Workers guide a harvesting cart by hand at the end of a row. They need a bar to grip with both hands, gloves on.

It lies across the cart on a level steel bracket, 46 mm wide and 8 mm thick. Two 6.6 mm holes in the bracket are 13 mm to the left and right of the middle, for M6 screws 16 mm long from below. The bar's underside rests on the bracket's top. Leave at least 120 mm clear for each hand beside the bracket. The ends will be plugged.

The push or pull is up to 400 N, fore and aft, and may come from one hand near an end. The bar must come off when worn. Humid air, wet gloves, disinfectant. 50 a year.

A round tube, sawn to length and drilled, needs no forming. At 28 mm across it suits a gloved hand. At 368 mm long it leaves 161 mm beside the bracket for each hand.

The wall is 6 mm, more than bending needs. It is thick because the two M6 screws thread straight into it, and 6 mm gives them a full diameter of thread. The 16 mm screws pass through 8 mm of bracket and end 2 mm inside the bore.

With 400 N at 175 mm from the middle, the moment at the nearer screw is 65 N m, and the stress 34 MPa. The threaded holes are in the neutral plane of that push, so they weaken the bar little.

The weak point is the line contact on the flat bracket. The screws must resist roll, and a push at one end puts 70 N m / 26 mm + 200 N = 2.9 kN sideways on the nearer one. Tightening alone can't hold that: a stainless M6 screw clamps with about 6 kN, which at a friction of 0.15 grips 0.9 kN. On the flat alone, the bar slips in the 6.6 mm holes, swings about 4 mm each way at its ends and works the screws loose. So the bracket's designer is asked for two strips of the bracket's own steel, 5 mm square and 46 mm long, welded on 21.4 mm apart, one along each side of the bar. They are tacked against a bare bar, screwed down, so that a coated one fits without play. The bar mustn't be used without them. They are the bracket's, so the model below leaves them out.

Along the strips the couple acts over about 31 mm, so the more heavily loaded one takes 70 N m / 31 mm + 200 N = 2.5 kN. It touches the round 9 mm below its middle, so this push also lifts the bar there, with 2.1 kN. The nearer screw's 6 kN outweighs that. The screws then hold the bar down, and still need to be kept tight. The tube is S235, powder coated.

The model, in CadQuery:

```python
"""Handlebar. x runs across the cart from its middle, y along it from the body's front face, z up from the floor; the bar's axis lies at y = -490, z = 972."""

import cadquery as cq

BAR_AT, BAR_D, BAR_LENGTH, BAR_WALL = (-490, 972), 28, 380, 6
BAR_BOLTS = [(-13, 0), (13, 0)]
BOLT_D = 6  # a thread is drawn at its major diameter

bar = (
    cq.Workplane("YZ")
    .center(*BAR_AT)
    .circle(BAR_D / 2)
    .circle(BAR_D / 2 - BAR_WALL)
    .extrude(BAR_LENGTH / 2 - 6, both=True)
)

holes = (
    cq.Workplane("XY", origin=(0, BAR_AT[0], BAR_AT[1] - BAR_D / 2))
    .pushPoints(BAR_BOLTS)
    .circle(BOLT_D / 2)
    .extrude(BAR_WALL + 2)
)

result = bar.cut(holes)
```
